In a leg joint of a walking robot, this piece carries the motor's rotor shaft and parts the greased gears from the motor.

- Datum: the face toward the gears. Depths count from it toward the motor.
- It sits in a housing bore of 62 mm H7. A ledge with a 59 mm opening backs it; a ring gear, 62 outside and 54 inside, holds it from the front.
- Two sealed ball bearings, 12 x 21 x 5 mm, carry the shaft. The front one is flush with the datum; the rear one ends at 15 mm.
- A wave spring, 1.6 mm long when fitted, pushes the rear bearing's outer ring backward with 20 N.
- The motor winding starts at 2.7 mm, outside 58 mm diameter. The rotor's rim starts at 4 mm and leaves a space 45 mm across and 17 mm deep.
- Shaft speed: up to 4,400 rpm.
- 36,000 a year.

The space inside the rotor is free, so I put both bearings there: a thin disc with a long boss reaching back into the motor. That gives the bearings 15 mm from end to end, 10 mm between their middles, without lengthening the joint.

It is round throughout, so it is turned from aluminium 6061-T6 bar. The disc is 1.5 mm thick, which clears the winding by 1.2 mm, and its rim is 61.98 mm, to slide into the bore. The boss is 25 mm outside, leaving 2 mm of wall round each bearing.

The front seat is 5 mm deep. The rear one is 6.6 mm deep, for the bearing and its spring. Between them stands a shoulder 3.4 mm long with a 19.4 mm bore. The front outer ring bears on one side of it and the spring on the other, and the opening is too wide to touch the turning inner rings.

The model, in build123d:

```python
"""Large bearing plate. The datum, its face toward the gears, lies at z = -29.6; depths run from there toward -z."""

import math
from dataclasses import dataclass
from functools import cache
from build123d import *

@dataclass(frozen=True)
class Unit:
    """A joint unit. Its front face lies on z = 0 and its hub points along +z. The inside lies toward -z."""
    name: str
    d: float  # housing
    length: float
    cross: tuple  # crossed roller bearing: bore, outside, width
    ball: tuple  # rotor bearings: bore, outside, width
    hub_d: float
    hub_high: float
    bolt: float  # thread of the hub's and the housing's fixing screws
    bolt_r: float
    tang: float  # axis to each flat of a tang
    tang_pitch: float
    dowel: tuple  # in a flange hub: diameter, length
    front_bolt: float
    front_r: float
    front_count: int
    front_dowel_r: float
    flat: float  # axis to each flat of the housing
    flat_at: float
    flat_pitch: float
    side_dowel: tuple  # of a flank housing: diameter, length, how far it stands out
    ledge: tuple  # of a crown housing: axis to its dowel, half its thickness, length of the dowel
    gear_d: float
    gear_pitch_d: float
    gear_widths: tuple  # first and second stage
    second_ratio: float
    pin: float
    nut: tuple  # ring nut of the output bearing: outside, width
    stator: tuple  # outside, bore
    tube: float
    tube_wall: float
    wall: float  # of the link, where the unit's face bears on it
    ear_well: float  # recess for the hub's screws in the driven link
    cable: float
    rear_r: float  # of the three threads in the rear cover
    socket: tuple  # length and width of both bus sockets
    plug_back: float  # height of the plug's body, in which the cores are crimped
    rows: tuple  # y of the socket for the harness that comes, and for the one that goes on
    contacts: tuple  # of a socket: place and hole
    terminal: tuple  # the stator's pins: radius of their circle, diameter, window in the rear cover
    board_screws: tuple

    r = property(lambda s: s.d / 2)
    cross_back = property(lambda s: -LIP - s.cross[2])
    hub_back = property(lambda s: s.cross_back - s.nut[1])
    second_back = property(lambda s: s.hub_back - END_PLAY - s.gear_widths[1])
    first_front = property(lambda s: s.second_back - END_PLAY - CARRIER)
    plate_front = property(lambda s: s.first_front - s.gear_widths[0] - END_PLAY)
    boss_back = property(lambda s: s.plate_front - BEARING_SPAN)
    stack_front = property(lambda s: STACK + 10.4 - s.length)
    board_back = property(lambda s: COVER_FLOOR + PAD - s.length)
    magnet_back = property(lambda s: s.board_back + BOARD + 2)
    board_d = property(lambda s: s.stator[0] - 2)
    nose_d = property(lambda s: min(s.tube + 2.5, s.ball[0] - 0.7))  # under the first sun
    seat_d = property(lambda s: s.ball[0] + 4)  # of the rotor on its shaft
    pole_r = property(lambda s: s.stator[1] / 2 - AIR_GAP - ROTOR_RIM / 2)  # of the rotor's encoder ring
    lugs = property(lambda s: circle_of(s.cross[1] / 2 - LUG[0] / 2 - 0.2, 6))
    pin_r = property(lambda s: round(planet_sizes(s, s.second_ratio)[2], 1))
    pins = property(lambda s: circle_of(s.pin_r, 3, 60))
    phase_pins = property(lambda s: [(*polar(s.terminal[0], a), s.terminal[1]) for a in PHASES])
    sensor_pins = property(lambda s: [(*at, SENSOR_PIN) for at in pair((0, 0), WINDING_SENSOR, s.terminal[0], 2)])
    rear_bolts = property(lambda s: circle_of(s.rear_r, 3, 30))
    window = property(lambda s: (s.socket[0] + 4, s.rows[0] - s.rows[1] + s.socket[1] + 1))  # round both sockets and their latches
    dowel_at = property(lambda s: s.flat_at + 1)  # of a crown housing
    hub_bolts = property(lambda s: circle_of(s.bolt_r, 6, 30))
    front_bolts = property(lambda s: circle_of(s.front_r, s.front_count, 180 / s.front_count))


LIP = 1.5
END_PLAY = 0.2
CARRIER = 2
WAVE_SPRING = (2.6, 1.6)
RIM_FIT = 0.02  # the middle of g6, off the rim of the bearing plate
AIR_GAP = 0.5
ROTOR_RIM = 4.2
LUG = (6, 6)
PLATE = 1.5
BEARING_SPAN = 15
STACK = 20
COVER_FLOOR = 4.5
PAD = 0.3
BOARD = 1.6
LEAD_IN = 0.4
PHASES = (210, 270, 330)
WINDING_SENSOR = 150
SENSOR_PIN = 0.5
LARGE = Unit("Large", d=80, length=64, cross=(50, 66, 8), ball=(12, 21, 5), hub_d=54, hub_high=9, bolt=4, bolt_r=20, tang=20, tang_pitch=15, dowel=(5, 12),
             front_bolt=3, front_r=36, front_count=8, front_dowel_r=36.5, flat=38.5, flat_at=20, flat_pitch=13, side_dowel=(6, 10, 3.5), ledge=(35, 10, 32),
             gear_d=62, gear_pitch_d=54, gear_widths=(4.5, 8), second_ratio=5, pin=6, nut=(57, 5), stator=(75, 55), tube=9, tube_wall=0.4, wall=3.5, ear_well=54, cable=5, rear_r=18,
             socket=(20, 7), plug_back=4.5, rows=(21, 13), contacts=((-6.5, 3), (-0.5, 3), (4.5, 0.8), (7, 0.8)), terminal=(32.5, 1.8, 7), board_screws=((29, 6), (-29, 6), (11, -19)))


def polar(r, degrees, at=(0, 0)):
    return at[0] + r * math.cos(math.radians(degrees)), at[1] + r * math.sin(math.radians(degrees))


def circle_of(r, count, first=0, at=(0, 0)):
    return [polar(r, first + 360 * k / count, at) for k in range(count)]


def pair(at, degrees, along, pitch):
    """Two points, pitch apart, across the line that leaves at in that direction."""
    return [polar(pitch / 2, degrees + turn, polar(along, degrees, at)) for turn in (90, -90)]


def planet_sizes(unit, ratio):
    """Pitch diameters of sun and planet, and the radius that the planets run on."""
    sun = unit.gear_pitch_d / (ratio - 1)
    return sun, (unit.gear_pitch_d - sun) / 2, (unit.gear_pitch_d + sun) / 4


def turn_outline(outline, mode=Mode.ADD):
    """Sketches the outline (r, z) and revolves it into the part that is being built."""
    revolve(Face(Wire.make_polygon([(r, 0, z) for r, z in outline])), Axis.Z, mode=mode)


def bearing_plate_outline(u):
    c, front, back, seat, wide, rim = LEAD_IN, u.plate_front, u.boss_back, u.ball[1] / 2, u.ball[2], u.gear_d / 2 - RIM_FIT / 2
    return [(seat + c, front), (rim, front), (rim, front - PLATE + c), (rim - c, front - PLATE), (seat + 2, front - PLATE), (seat + 2, back), (seat + c, back), (seat, back + c),
            (seat, back + wide + WAVE_SPRING[1]), (seat - 0.8, back + wide + WAVE_SPRING[1]), (seat - 0.8, front - wide), (seat, front - wide), (seat, front - c)]


@cache
def make_bearing_plate(u):
    with BuildPart() as plate:
        turn_outline(bearing_plate_outline(u))
    return plate.part


result = make_bearing_plate(LARGE)
```
